A coil spring, 14.6 mm outside, 9.2 mm inside and 94 mm long when free, pushes between a crank pin and a swivelling pivot in a switch, and needs a guide through its middle that also passes its force, up to 540 N (30 mm at 18 N/mm), to the pin. The pin has a 9 mm neck, 2.6 mm long between two faces; measured from its centre, the pivot's axis moves between 80.8 and 102.9 mm, the pivot has a radius of 9.5 mm and a slot at least 8.8 x 2.3 mm, and the case leaves 46 mm beyond its axis at the shortest position. Spring and pivot must stay on the guide while it is handled before assembly; the yearly need is 3,000.

The free spring is about eight times as long as its mean diameter, so it would buckle without something inside it. A flat strip is enough, and it fits the pin's short neck, where a round rod would need a separate eye. I laser-cut it from 2 mm S235 and zinc plate it.

- **Strip:** 8.5 mm wide, or 8.7 mm across its corners, inside a 9.2 mm spring.
- **Shoulders:** 13 mm from the eye the strip widens to 15 mm and seats the end coil. Two lands of about 2.7 x 2 mm take 540 N at 50 MPa, well below the yield of 235.
- **Eye:** 9.25 mm for the 9 mm neck. The bearing pressure is 540 / (9 x 2) = 30 MPa.
- **Length:** a 3 mm hole for a cross pin lies 114.9 mm from the eye. At the longest position that pin is still 1 mm clear of the pivot, so it only holds the set together before assembly. The strip ends 5 mm further on, 39 mm past the pivot's axis at the shortest position.

CAD program (FreeCAD, mm):

```python
"""Spring guide."""

import math
import FreeCAD as App
import Part
from FreeCAD import Vector

PLATE = 2
PIVOT = Vector(24, -100, 0)
PIN_NECK = 9
CRANK = 22
DEAD_CENTRE = 84
PIN_OFF = math.degrees(math.atan2(PIVOT.y, PIVOT.x)) - DEAD_CENTRE
GUIDE_W = 8.5
GUIDE_SHOULDER = 13
GUIDE_PIN = 3
PIVOT_R = 9.5


def polar(r, angle):
    return Vector(r * math.cos(math.radians(angle)), r * math.sin(math.radians(angle)), 0)


PIN_AT = polar(CRANK, PIN_OFF)
GUIDE_STOP = (PIVOT - PIN_AT).Length + PIVOT_R + GUIDE_PIN / 2 + 1


def holes(shape, places, d, z0=-10, z1=10):
    for x, y in places:
        shape = shape.cut(Part.makeCylinder(d / 2, z1 - z0, Vector(x, y, z0)))
    return shape


drilled = True

# a cross pin keeps spring and pivot on it until they are in the case
end = GUIDE_STOP + 5
head = Part.Arc(Vector(0, 7.5, 0), Vector(-7.5, 0, 0), Vector(0, -7.5, 0)).toShape()
sides = Part.makePolygon([
    Vector(0, -7.5, 0),
    Vector(GUIDE_SHOULDER, -7.5, 0),
    Vector(GUIDE_SHOULDER, -GUIDE_W / 2, 0),
    Vector(end, -GUIDE_W / 2, 0),
    Vector(end, GUIDE_W / 2, 0),
    Vector(GUIDE_SHOULDER, GUIDE_W / 2, 0),
    Vector(GUIDE_SHOULDER, 7.5, 0),
    Vector(0, 7.5, 0),
])
p = Part.Face(Part.Wire([head] + sides.Edges)).extrude(Vector(0, 0, PLATE))

corners = [
    e for e in p.Edges
    if e.CenterOfMass.x > end - 0.01 and abs(e.CenterOfMass.z - PLATE / 2) < 0.01
]
p = p.makeFillet(3, corners)

p = holes(p, [(0, 0)], PIN_NECK + 0.25)
if drilled:
    p = holes(p, [(GUIDE_STOP, 0)], GUIDE_PIN)

result = p
Part.show(result)
```
